Drives the bronze wheel of a hand winch and must hold the load when the crank is let go.

- Datum: the point on the worm's axis nearest the wheel's axis; x along the worm, mm.
- Wheel: 24 teeth, normal module 2, 20 degree flanks, pitch circle 48.17, throat radius 26.08 at mid-face; its axis is 36.08 away.
- Shaft: 12, running through; a 4 x 18 spring pin crosses it at x = -32.
- Bush flanges face the worm at x = -44.05 and x = 26.98, with a 1 mm shim ring, 18 outside, at each end.
- A rope drum's flange passes 18 from the axis; on the other side the housing's wall passes 15 from it.
- Load: 28 N m on the wheel, so 1.2 kN along the worm; up to 11 N m from the crank.
- Greased, slow, hand-turned.
- Yearly need: 1,500.

The centre distance less the wheel's pitch radius leaves a 24 mm pitch diameter. A single thread of 6.3 mm lead then climbs at 4.8 degrees, shallow enough for greased steel on bronze to hold by friction.

The thread is 28 mm over its tips, 4 mm clear of the drum and 1 mm clear of the housing's wall. It keeps that diameter for 28 mm, the chord along which the wheel's throat reaches it, and tapers off over 2 mm at each end. The hubs are 18.5 mm, just under the 19 mm thread root, so the threading tool runs out freely. They extend to x = -42.9 and 25.8 and leave about 0.3 mm for shims to settle. The spring pin stays inside the hub's diameter.

All of this is round, so it is turned from 42CrMo4. The thread is nitrided to run against bronze, since that hardens it with little distortion, and the bore is honed afterwards.

CAD program (build123d, mm):

```python
"""Worm, built along z, which is the brief's x; the origin is the brief's datum."""

import math
from collections import namedtuple
from build123d import *

UP = (Align.CENTER, Align.CENTER, Align.MIN)
PX = (1, 0, 0)
SIDES = (-1, 1)
Gap = namedtuple("Gap", "crest pitch_d root lead width flank z start")


def inch(size):
    """A size of inch stock, in mm."""
    return round(25.4 * size, 3)


THIN = 4.76
WINCH_FACE = -274.5
HOUSING_X = inch(3.25)
HOUSING_MID = WINCH_FACE - THIN - HOUSING_X / 2
BUSH_WALL, END_FLOAT = 1, 0.1
SHIM_T = 1
DRUM_X = -312
WORM_SHAFT_D = 12
WORM_PIN_D = 4
MODULE = 2
WORM_D = 24
LEAD_ANGLE = math.asin(MODULE / WORM_D)
WORM_LEAD = math.pi * MODULE / math.cos(LEAD_ANGLE)
WORM_L, WORM_PIN, WORM_HUB, PRESSURE_ANGLE = 32, -32, 18.5, 20
WORM_ENDS = [round(HOUSING_MID - DRUM_X + s * (HOUSING_X / 2 - THIN - BUSH_WALL - SHIM_T - 1.5 * END_FLOAT), 1) for s in SIDES]
WORM_TIP, WORM_ROOT = WORM_D + 2 * MODULE, WORM_D - 2.5 * MODULE
WORM_GAP = Gap(WORM_TIP, WORM_D, WORM_ROOT, WORM_LEAD, WORM_LEAD / 2, PRESSURE_ANGLE, -3 * WORM_LEAD, 0)


def outline(corners, mode=Mode.ADD):
    """A polygon in the open sketch, whichever way round its corners are listed."""
    area = sum(a[0] * b[1] - b[0] * a[1] for a, b in zip(corners, [*corners[1:], corners[0]]))
    Polygon(*(corners if area > 0 else corners[::-1]), align=None, mode=mode)


def corners_at(sketch, places):
    return [v for v in sketch.vertices() if any(math.dist((v.X, v.Y), p) < 0.01 for p in places)]


def turned(steps):
    """The half section of a piece turned about z, from (diameter, z) corners; a third number is that corner's radius."""
    with BuildSketch(Plane.XZ, mode=Mode.PRIVATE) as section:
        outline([(d / 2, z) for d, z, *r in steps])
        for d, z, r in (corner for corner in steps if len(corner) == 3):
            fillet(corners_at(section, [(d / 2, z)]), r)
    return section.sketch


def drill(at, along, d, depth, point=True):
    """A drilled hole in the open part; without its point it is flat-bottomed."""
    with Locations(Plane(at, z_dir=along)):
        Cylinder(d / 2, depth, align=UP, mode=Mode.SUBTRACT)
        if point:
            with Locations((0, 0, depth)):
                Cone(d / 2, 0, 0.3 * d, align=UP, mode=Mode.SUBTRACT)


def cut_helix(gap, turns):
    """Takes so many turns of a right-hand thread's gap about z out of the open part."""
    clear = gap.crest + math.copysign(0.6, gap.crest - gap.root)
    section = turned([(d, s * gap_width(gap, d) / 2) for d, s in ((gap.root, -1), (clear, -1), (clear, 1), (gap.root, 1))])
    turn = sweep(section, Edge.make_helix(gap.lead, gap.lead, gap.pitch_d / 2), is_frenet=True, mode=Mode.PRIVATE)
    for i in range(turns):
        with Locations(Location((0, 0, gap.z + (i + gap.start / 360) * gap.lead), (0, 0, gap.start))):
            add(turn, mode=Mode.SUBTRACT)


def gap_width(gap, d):
    """Width of a thread's gap at a diameter."""
    return gap.width + (abs(d - gap.root) - abs(gap.pitch_d - gap.root)) * math.tan(math.radians(gap.flank))


def worm_blank():
    with BuildPart(mode=Mode.PRIVATE) as blank:
        revolve(turned([(WORM_SHAFT_D, WORM_ENDS[0]), (WORM_HUB, WORM_ENDS[0]), (WORM_HUB, -WORM_L / 2), (WORM_TIP, 2 - WORM_L / 2), (WORM_TIP, WORM_L / 2 - 2),
                        (WORM_HUB, WORM_L / 2), (WORM_HUB, WORM_ENDS[1]), (WORM_SHAFT_D, WORM_ENDS[1])]), Axis.Z)
    return blank.part


with BuildPart() as worm:
    add(worm_blank())
    cut_helix(WORM_GAP, 6)
    drill((-WORM_TIP, 0, WORM_PIN), PX, WORM_PIN_D, 2 * WORM_TIP)

result = worm.part
```
